Inside a sealed vehicle hull without a fan, an aluminium tray carries the motor controllers. It rests on a support at each side wall, and their heat must leave through these supports.

Datum: x forward from the motor axis; distance in from the side plate's inner face (mm).
- Tray: x −118 to 124, reaching to 27 from the side plate, 8 thick. Held by M6 × 16 screws at x −110 and 2, 36 in.
- Heat: 50 W a side, with at most 15 K between tray and side plate.
- M5 screws end level with the tray's underside, give or take 0.4. Both sides: x 25 and 113, 36 in. Left only: x −60, 39.5 in. Right only: x −96 and −24, 41 in.
- Below, M12 screw heads sit on the side plate at x −37.5 and 37.5 and reach up to 17.5 under the tray.
- The side plates are steel, and the hull is welded.
- 300 a year.

Heat sets the thickness here. The tray touches a band 27 to 54 mm from the wall, so the heat travels about 40 mm through steel. Over a length of 232 mm, 15 mm plate gives 50 × 0.040 / (45 × 0.232 × 0.015) = 13 K. With 8 mm it would be 24 K, above the limit. The screw heads below leave 17.5 mm, so 15 mm also fits. The 2.5 mm left over is too little for a fillet weld of 4 to 5 mm, so the weld under the ledge stops at the heads, from x −50 to −25 and from 25 to 50; the one on top runs through.

Aluminium would conduct better but can't be welded to the hull. The ledge is therefore S355, laser-cut and tapped M6 at two places. Its top stays bare for heat paste.

A screw tip or burr under the tray would lift it off the ledge and break the heat path. Four 8 mm holes take the tips of both sides, so one part, turned over, serves left and right. The ledge ends at x 110, short of the tip at 113.

The part in build123d (millimetres):

```python
"""Tray ledge."""

from build123d import *

HULL_Y = 188
SIDE_T = 6
INNER_Y = HULL_Y - SIDE_T
TRAY_X = (-118, 124)
LEDGE_T = 8
TRAY_LEDGE_T = 15
TRAY_SCREWS = [(x, y) for x in (-110, 2) for y in (-146, 146)]
CONTROLLERS, CONTROLLER_HOLES = [(69, -80), (69, 80)], [(x, y) for x in (-44, 44) for y in (-66, 66)]
BRANCH_FUSES = (-60, -141)
CONTACTOR = (-62, -97)
MAIN_FUSE = (-75, -35)
FUSE_BOX = (-62, 0)
UNIT_HOLES = [(-36, 0), (36, 0)]
BOARD_AT = (-60, 84)
CASE_HOLES = [(-58.5, 0), (58.5, 0)]


def outline(corners):
    """A polygon; a third number rounds that corner, a negative one chamfers it."""
    area = sum(a[0] * b[1] - b[0] * a[1] for a, b in zip(corners, [*corners[1:], corners[0]]))
    with BuildSketch() as sketch:
        Polygon(*[c[:2] for c in (corners if area > 0 else corners[::-1])], align=None)
        for u, v, *size in corners:
            if size:
                corner = sketch.vertices().sort_by_distance((u, v, 0))[0]
                fillet(corner, size[0]) if size[0] > 0 else chamfer(corner, -size[0])
    return sketch.sketch


def ledge(x0, x1, inner, holes, d, t=LEDGE_T, openings=(), opening_d=0):
    """A shelf welded along the hull's side; y counts from that side, negative inward."""
    with BuildPart() as shelf:
        with BuildSketch():
            add(outline([(x0, 0), (x1, 0), (x1, inner - INNER_Y, 6), (x0, inner - INNER_Y, 6)]))
            with Locations(*[(x, y - INNER_Y) for x, y in holes if y > 0]):
                Circle(d / 2, mode=Mode.SUBTRACT)
            for x, y in openings:
                with Locations((x, y - INNER_Y)):
                    Circle(opening_d / 2, mode=Mode.SUBTRACT)
        extrude(amount=t / 2, both=True)
    return shelf.part


def on_tray(centre, holes):
    return [(centre[0] + x, centre[1] + y) for x, y in holes]


UNIT_SCREWS = [*[p for c in (BRANCH_FUSES, CONTACTOR, MAIN_FUSE, FUSE_BOX) for p in on_tray(c, UNIT_HOLES)], *on_tray(BOARD_AT, [(y, x) for x, y in CASE_HOLES])]

x0, x1, inner = TRAY_X[0] - 4, TRAY_X[1] - 14, 128
screw_tips = [(x, abs(y)) for x, y in [*on_tray(CONTROLLERS[1], CONTROLLER_HOLES), *UNIT_SCREWS] if abs(y) > inner and x < x1]

result = ledge(x0, x1, inner, TRAY_SCREWS, 6, TRAY_LEDGE_T, screw_tips, 8)
```
